A small 3 V motor drives the toy's gearbox through this worm; 100,000 a year. Datum: the motor's front face, z along its shaft. The shaft is 2 mm thick, knurled at its end and 9 long; a boss 6.1 across stands 1.6 high round it. The wheel is nylon with 24 teeth of module 0.5 and a 20° pressure angle. Its axis crosses at z = 9.5, 8.83 mm from the shaft. We need 24 to 1 in this stage, right-handed, and the gearbox must not turn back when a child pushes on an arm. It runs at 9,600 rpm with 0.7 mN m, greased. The teeth push along the shaft with about 1.2 N, and up to 3 N while a child holds an arm. Assembly has a small hand press.

24 to 1 on 24 teeth means a single start, with a lead of π × 0.5 = 1.57 mm. On a pitch diameter of 5.5 mm that is a lead angle of 5.2°, so a friction coefficient above about 0.09 holds the wheel when it is pushed back. Greased acetal on nylon should give that, but the margin is thin and has to be tested. The same diameter leaves about 1.2 mm of wall between the thread's root and the bore, so the worm can be pressed on without a metal core.

The thread is 7 mm long, centred on the wheel. The tips of wheel and worm overlap over 6.7 mm, so more would do nothing. A plain neck runs back to z = 2.5, clear of the motor's boss, and gives 6.2 mm of grip on the shaft, past the chamfer in the bore's mouth. The bore is 1.9 mm, 0.1 under the shaft, chamfered at its mouth and closed at the far end.

Acetal runs well against the nylon wheel. The mould splits along the worm's axis, with one side pin for the bore.

CAD program (build123d, mm):

```python
"""Worm. One right-handed start along z, from the motor's face. It is pressed on the knurled end of the motor's shaft."""

import math
from build123d import *

LEAD_IN = 0.3  # chamfer on bores, pegs and shafts
KNURL_PRESS = 0.1
MOTOR_SHAFT_D = 2
MOTOR_SHAFT_L = 9
FINE = 0.5
PRESSURE_ANGLE = 20
WORM_D, WORM_FROM, WORM_MESH, WORM_THREAD_L = 5.5, 2.5, 9.5, 7  # pitch diameter; the neck's end and the wheel's axis, from the motor's face; the thread's own length
UP = (Align.CENTER, Align.CENTER, Align.MIN)
DOWN = (Align.CENTER, Align.CENTER, Align.MAX)


def tan(degrees):
    return math.tan(math.radians(degrees))


def pin(d, low, high, mode=Mode.ADD):
    """A journal, seat or pin hole along z, without draft."""
    with Locations((0, 0, low)):
        Cylinder(d / 2, high - low, align=UP, mode=mode)


def lead_in(d, z, way):
    """Chamfers the mouth of a bore, in the face at z that looks up (way = 1) or down (-1)."""
    radii = (d / 2 - 0.1, d / 2 + LEAD_IN)[::way]
    with Locations((0, 0, z)):
        Cone(*radii, LEAD_IN + 0.1, align=DOWN if way > 0 else UP, mode=Mode.SUBTRACT)


WORM_LEAD = math.pi * FINE

root, tip = WORM_D / 2 - 1.25 * FINE, WORM_D / 2 + FINE
start, end = WORM_MESH - WORM_THREAD_L / 2, WORM_MESH + WORM_THREAD_L / 2
gap = [(r, WORM_LEAD / 4 + (r - WORM_D / 2) * tan(PRESSURE_ANGLE)) for r in (root, tip + 0.1)]
with BuildPart() as turn:
    with BuildSketch(Plane.XZ):
        Polygon(*[(r, -half) for r, half in gap], *gap[::-1], align=None)
    sweep(path=Edge.make_helix(WORM_LEAD, WORM_LEAD, WORM_D / 2), is_frenet=True)
with BuildPart() as worm:
    with Locations(Rot(0, 0, 90)):
        pin(2 * tip, start, end)
    for k in range(-3, 3):
        with Locations((0, 0, WORM_MESH + k * WORM_LEAD)):
            add(turn.part, mode=Mode.SUBTRACT)
    pin(2 * root - 0.1, WORM_FROM, start)
    pin(MOTOR_SHAFT_D - KNURL_PRESS, WORM_FROM, MOTOR_SHAFT_L + 1.5, Mode.SUBTRACT)
    lead_in(MOTOR_SHAFT_D, WORM_FROM, -1)

result = worm.part
```
